This part carries a drone's electronics and shields them from rotor vibration of 20 to 37 Hz. 80 a year.

Datum: aircraft centre, y forward. It stands on four gel mounts, 2 N/mm each, with M4 threads at (±90, ±155.9). On top go 0.9 kg of units, held by M3 screws from above:

| Unit | Body, mm | Screws |
|---|---|---|
| Flight controller | 84 x 56 | (0, ±33) |
| Satellite receiver | 60 x 50 | (-50, -95 ±30) |
| Radio | 66 x 50 | (50, -95 ±30) |
| Stop receiver | 28 x 56 | (0, -95 ±33) |
| Two converters | 70 x 70 | (±42, -198 ±40) |
| Hub board | 160 x 140 | (±75, 115 ±65), (0, 115) |

Cover posts leave 113 mm to each side. The underside can't be reached once the deck is in.

The mounts only isolate if the loaded deck swings below 20 / √2 = 14 Hz. The deck weighs about 0.3 kg, 1.2 kg with its units, and on 8 N/mm that gives 13 Hz. The cables add a little mass and lower it further.

That is only its swing up and down. It also rocks from side to side: its radius of gyration about the middle line is some 50 mm and the mounts stand 90 mm out, which gives 13 x 90 / 50 = 23 Hz, inside the rotors' range. So on these mounts the deck isn't shielded from rocking. The designer of the mounts is therefore asked for softer ones of 0.6 N/mm each, which bring it to 23 x √(0.6 / 2) = 13 Hz, and the swing up and down to 7 Hz. Those sag by 5 mm on average and 8 mm at the rear, under the converters. In a pull-up at 2 g that becomes 16 mm, so they are to be 30 mm tall. With the same M4 threads in the same places, they fit the deck's 4.5 mm holes.

A flat plate is enough: 2 mm 5052-H32, laser-cut and anodised, 200 x 440 mm with 8 mm corners. It holds every unit inside its outline and clears the posts by 13 mm.

Windows under the units and beside the flight controller save about 175 g. Each cased unit keeps an 8 mm ledge to stand on. Under the hub board two large windows leave a rib down the middle for its centre screw, which keeps the board from drumming.

The seventeen M3 fixings need threads that hold without a hand below. So their holes are 4.25 mm, +0.08 / -0, for self-clinching nuts pressed in before assembly. A nut's shank measures up to 4.22 mm, so a 4.2 mm hole could be 0.02 mm too small to let it in.

The model, in CadQuery:

```python
"""Avionics deck."""

import math
import cadquery as cq

ARM_STEP = 60
CLEAR = {3: 3.4, 4: 4.5, 5: 5.5, 6: 6.6, 8: 9, 10: 10.5}
CLINCH = {3: (4.25, 6.3, 1.5), 4: (5.4, 7.9, 2), 5: (6.4, 8.7, 2)}  # self-clinching nuts: hole, body and its height
SIDES = (1, -1)


def sin(degrees):
    return math.sin(math.radians(degrees))


def cos(degrees):
    return math.cos(math.radians(degrees))


def polar(r, degrees, aside=0):
    return r * cos(degrees) - aside * sin(degrees), r * sin(degrees) + aside * cos(degrees)


def corners(x, y):
    return [(a * x, b * y) for b in SIDES for a in SIDES]


DAMPER_XY = corners(*polar(180, ARM_STEP))
DECK, DECK_HALF, DECK_FROM, DECK_TO = 2, 100, -250, 190
MODULES = {"controller": ((0, 0), (84, 56, 24)), "receiver": ((-50, -95), (60, 50, 18)), "radio": ((50, -95), (66, 50, 26)),
           "converter": ((-42, -198), (70, 70, 30)), "spare": ((42, -198), (70, 70, 30)), "stop receiver": ((0, -95), (28, 56, 16))}
EAR_REACH = 5
BOARD_Y = 115
BOARD_HOLES = [*corners(75, 65), (0, 0)]

MODULE_SCREWS = [(x, y + s * (size[1] / 2 + EAR_REACH)) for (x, y), size in MODULES.values() for s in SIDES]
BOARD_POSTS = [(x, BOARD_Y + y) for x, y in BOARD_HOLES]


def rounded_plates(centres, width, length, radius):
    return (
        cq.Workplane("XY")
        .pushPoints(centres)
        .rect(width, length)
        .extrude(DECK)
        .edges("|Z")
        .fillet(radius)
    )


deck = rounded_plates([(0, (DECK_FROM + DECK_TO) / 2)], 2 * DECK_HALF, DECK_TO - DECK_FROM, 8)
deck = deck.cut(rounded_plates([(36, BOARD_Y), (-36, BOARD_Y)], 58, 118, 10))
deck = deck.cut(rounded_plates([(68, -6), (-68, -6)], 38, 92, 10))
for xy, (width, length, _) in MODULES.values():
    deck = deck.cut(rounded_plates([xy], width - 16, length - 16, 5))

result = (
    deck
    .faces(">Z").workplane(origin=(0, 0, DECK))
    .pushPoints(DAMPER_XY)
    .hole(CLEAR[4])
    .faces(">Z").workplane(origin=(0, 0, DECK))
    .pushPoints([*MODULE_SCREWS, *BOARD_POSTS])
    .hole(CLINCH[3][0])
)
```
